A small talking toy robot has a trim band across its belly, in a colour of its own, between the front shell and a black grille below. The band fills a slot in the shell, which is of ABS, 2 mm thick there, and slopes rearward toward the floor at about 27 degrees from upright. Measured from the middle of the slot's top edge, the slot reaches 13.5 mm to each side, with corner radii of 3.5 mm, and the grille's arched upper edge closes it about 2.9 mm lower in the middle and 3.1 mm lower at the ends. The band is fitted from inside while the shell is open, and a child's fingers must not be able to pull it out from the front. 200,000 are needed a year.

The band has to show its own colour and resist a pull from the front. I mould it in grey ABS, so that it needs no paint and bonds well to a styrenic shell.

Its visible part follows the slot with 0.1 mm of play and lies 0.7 mm behind the belly's surface, or 0.6 mm square to its slope, which keeps fingernails off its edge and hides small steps. Behind the wall it widens into a flange, 1.2 mm thick from front to back. This laps 1.8 mm on the shell above and at both sides, and on the grille below about 1.9 mm in the middle and 1.7 mm at the ends, so a pull only draws it tighter against them. A push from outside is left to the bond on the flange.

Both faces of the flange follow the shell's curve, so the bond line stays even. The mould parts half way through the flange and is gated on its upper edge, where the shell hides both marks.

The model, in CadQuery:

```python
"""Accent strip. It goes in from behind: its flange laps on the shell above and beside it, and on the grille below.

The origin is on the floor, midway between the robot's sides; x points to the rear and z up.
The middle of the slot's top edge is at about x = -26.7, z = 20.4.
"""

from math import cos, pi, radians, sin, tan
import cadquery as cq

WALL = 2
DRAFT = 0.7
SEAM = -2  # where the front and rear shells meet
SEATED = 0.1
AXLE_Z = 28
DRUM_R = 25.3
BODY_HALF = 31.5
BODY_RIBS = [
    ((-2, 80), (-2, 80, 21.8), 22.2), ((-12, 76), (-10, 75, 21.4), 22.4), ((-20, 61), (-18, 59.5, 19.5), 24.5), ((-25.5, 48), (-24.2, 47, 19), 27),
    ((-28.8, 38), (-28.4, 37.4, 19), 28), ((-29.4, 28.5), (-29.4, 28, 19), 28), ((-26.8, 19.5), (-27.4, 19.5, 19), 28), ((-21.5, 11.8), (-22.6, 12, 18), 28),
    ((-14.5, 7.6), (-16, 7.2, 17), 28), ((-8.3, 6.3), (-9.2, 5.4, 17), 28), ((-2, 5.9), (-2, 4.9, 17), 28), ((6, 6.3), (6, 5.5, 17), 28),
    ((18, 7), (16, 7, 19), 28), ((32, 9.5), (27, 11.5, 21.5), 27), ((39.5, 20), (35, 21, 22.5), 26), ((41, 34), (39, 34, 22.3), 25.5),
    ((40.5, 52), (40, 51, 21.4), 23.8), ((39.5, 78), (39, 76, 20.8), 22.6), ((28, 80), (27, 80, 21.3), 22.3), ((10, 80), (10, 80, 21.6), 22.2),
]
GRILLE_EDGE = [(0, 17.5), (12, 17.4), (19, 16.4), (22.4, 14.8), (24.5, 12.3), (26.6, 8.4), (28.4, 3), (29.2, -1)]  # y, z
GRILLE_SLOT_X = -18.2
STRIP_W, STRIP_Z, STRIP_R, STRIP_SUNK = 27, 20.4, 3.5, 0.7
LAP, LAP_T = 1.8, 1.2  # how far the flange laps on the shell, and its thickness from front to back


def bar(z, width, height, r):
    """A bar of that rounded section, centred at height z, which runs to the rear through the front of the shell."""
    return cq.Workplane("YZ", origin=(-32, 0, z)).rect(width, height).extrude(17).edges("|X").fillet(r)


def closed(points):
    return cq.Wire.assembleEdges([cq.Edge.makeSpline(points, periodic=True, parameters=list(range(len(points) + 1)))])


def eased(guide):
    """Two points of a smooth curve for each inner corner of a guide polygon."""
    return [p for a, b, c, d in zip(guide, guide[1:], guide[2:], guide[3:]) for p in ((a + b * 4 + c) / 6, (a + b * 23 + c * 23 + d) / 48)]


def lofted(rings, depth, axis):
    """The solid through rings of points, sunk by depth all round, with flat ends across axis."""
    wires = []
    for j, ring in enumerate(rings):
        before, after = rings[max(j - 1, 0)], rings[min(j + 1, len(rings) - 1)]
        sunk = [p - (ring[(i + 1) % len(ring)] - ring[i - 1]).cross(after[i] - before[i]).normalized() * depth for i, p in enumerate(ring)]
        if j in (0, len(rings) - 1):
            level = sum(p.dot(axis) for p in sunk) / len(sunk)
            sunk = [p + axis * (level - p.dot(axis)) for p in sunk]
        wires.append(closed(sunk))
    return cq.Solid.makeLoft(wires)


def body_skin(depth=0):
    ribs, step = [], 2 * pi / len(BODY_RIBS)
    for k, ((x0, z0), (x1, z1, half), root) in enumerate(BODY_RIBS):
        middle, shoulder = cq.Vector(x0, 0, z0), cq.Vector(x1, 0, z1)
        drum = cq.Vector(SEAM, 0, AXLE_Z) + cq.Vector(-sin(k * step), 0, cos(k * step)) * (DRUM_R * 3 / (2 + cos(step)))
        crest = middle * 0.85 + shoulder * 0.15
        guide = [(crest, -0.6 * half), (middle, 0), (crest, 0.6 * half), (shoulder, half), (drum * 0.7 + shoulder * 0.3, (half + root) / 2), (drum, root),
                 *((drum, BODY_HALF + beyond) for beyond in (-1, 2, 5, 8))]
        right = eased([p + cq.Vector(0, y, 0) for p, y in guide])[:-1]
        ribs.append(right[::-1] + [cq.Vector(p.x, -p.y, p.z) for p in right[1:]])
    return lofted([eased([*ring[-2:], *ring, ring[0]]) for ring in zip(*ribs)], depth, cq.Vector(0, 1, 0))


def grille_zone():
    """The arch that the grille fills; it narrows toward the rear by its draft."""
    arch = [*((-y, z) for y, z in GRILLE_EDGE[:0:-1]), *GRILLE_EDGE]
    wires = []
    for x in (-35, 5):
        more = 1 - (x - GRILLE_SLOT_X) * tan(radians(DRAFT)) / GRILLE_EDGE[0][1]
        section = cq.Workplane("YZ", origin=(x, 0, 0)).spline([(y * more, z * more) for y, z in arch]).close()
        wires.append(section.val())
    return cq.Solid.makeLoft(wires, True)


outside, inside = body_skin(), body_skin(WALL)
strip_zone = bar(STRIP_Z - 4, STRIP_W - 2 * SEATED, 8 - 2 * SEATED, STRIP_R - SEATED)
flange = bar(STRIP_Z - 1.5, STRIP_W + 2 * LAP, 3 + 2 * LAP, LAP)

result = (
    strip_zone.intersect(outside.moved(cq.Location((STRIP_SUNK, 0, 0))))
    .cut(grille_zone())
    .union(flange.intersect(inside.moved(cq.Location((SEATED, 0, 0)))))
    .cut(inside.moved(cq.Location((SEATED + LAP_T, 0, 0))))
)
```
